The electrical devices of a soldering machine, about 7 kg of them, are mounted and wired on one upright plate at the bench, and the whole then goes into the cabinet from behind, against four 30 mm posts with M6 threads in their ends. From the plate's middle, right and up, the posts stand at (±335, −205) and (±335, 165) mm. All devices take M4 screws from the front: three drives at x −270, −215 and −160, y 50 and 210; a stepper drive at −95, y 68 and 192; a filter at −20, y 80 and 180; a supply at x 55 and 285, y 130; an earth bar at 340, y −125 and 85. A device rail at y −85 and cable ducts at y 0 and −175 have screws at x 0 and ±280. The cabinet leaves 800 × 480 mm; 40 a year, indoors, and metal cases should earth through their feet.

Earthing settles the material. Painted steel would need scraping under every foot, while galvanised sheet conducts as it comes and needs no further finish. The plate is laser-cut, 720 × 450 × 2.5 mm, with 5 mm corners. That leaves 25 mm from the outer posts to the side edges.

The devices are screwed on from the front, and once the plate is in place nobody reaches behind it. Threads cut in 2.5 mm would have only 2.5 / 0.7 = 3.6 turns. I therefore cut 23 holes of 5.4 mm for press-in M4 nuts, which give a harder thread and can't turn.

The four post holes are 6.6 mm, which gives the M6 screws 0.3 mm all round to find the posts' threads. Nothing carries the wired plate, about 13 kg, until the first screws are in, so it has to be held up till then.

CAD program (FreeCAD, mm):

```python
"""Backplate."""

import FreeCAD as App
import Part
from FreeCAD import Vector


def both(size, middle=0):
    return (middle - size, middle + size)


def row(pitch, count, middle=0):
    return [middle + pitch * (k - (count - 1) / 2) for k in range(count)]


def grid(firsts, seconds):
    return [(a, b) for a in firsts for b in seconds]


CLEAR = {3: 3.4, 4: 4.5, 5: 5.5, 6: 6.6, 8: 9}
CLINCH_HOLE = {3: 4.2, 4: 5.4, 5: 6.4}
BACKPLATE = (720, 450)
BACKPLATE_T = 2.5
BACKPLATE_POSTS = grid(both(335), (-205, 165))
DRIVE_XS, DRIVE_Y, DRIVE_SCREWS = (-270, -215, -160), 130, both(80)
STEPPER_DRIVE_X, FILTER_X, SUPPLY_X = -95, -20, 170
DIN_Y = -85
DIN_SCREWS = row(280, 3)
DUCT_YS = (0, -175)
DUCT_SCREWS = row(280, 3)
STEPPER_DRIVE_SCREWS = grid((STEPPER_DRIVE_X,), both(62, DRIVE_Y))
FILTER_SCREWS = grid((FILTER_X,), both(50, DRIVE_Y))
SUPPLY_SCREWS = grid(both(115, SUPPLY_X), (DRIVE_Y,))
EARTH_AT = (340, -20)
EARTH_SCREWS = grid((EARTH_AT[0],), both(105, EARTH_AT[1]))


def holes(points, d, depth):
    return [Part.makeCylinder(d / 2, depth, Vector(x, y, 0)) for x, y in points]


BACKPLATE_NUTS = grid(DRIVE_XS, [DRIVE_Y + y for y in DRIVE_SCREWS]) + STEPPER_DRIVE_SCREWS + FILTER_SCREWS + SUPPLY_SCREWS + grid(DIN_SCREWS, (DIN_Y,)) + grid(DUCT_SCREWS, DUCT_YS) + EARTH_SCREWS

length, width = BACKPLATE
plate = Part.makeBox(length, width, BACKPLATE_T, Vector(-length / 2, -width / 2, 0))
corners = [e for e in plate.Edges if abs(e.CenterOfMass.z - BACKPLATE_T / 2) < 0.01]
plate = plate.makeFillet(5, corners)
plate = plate.cut(
    holes(BACKPLATE_POSTS, CLEAR[6], BACKPLATE_T)
    + holes(BACKPLATE_NUTS, CLINCH_HOLE[4], BACKPLATE_T)
)

result = plate
Part.show(result)
```
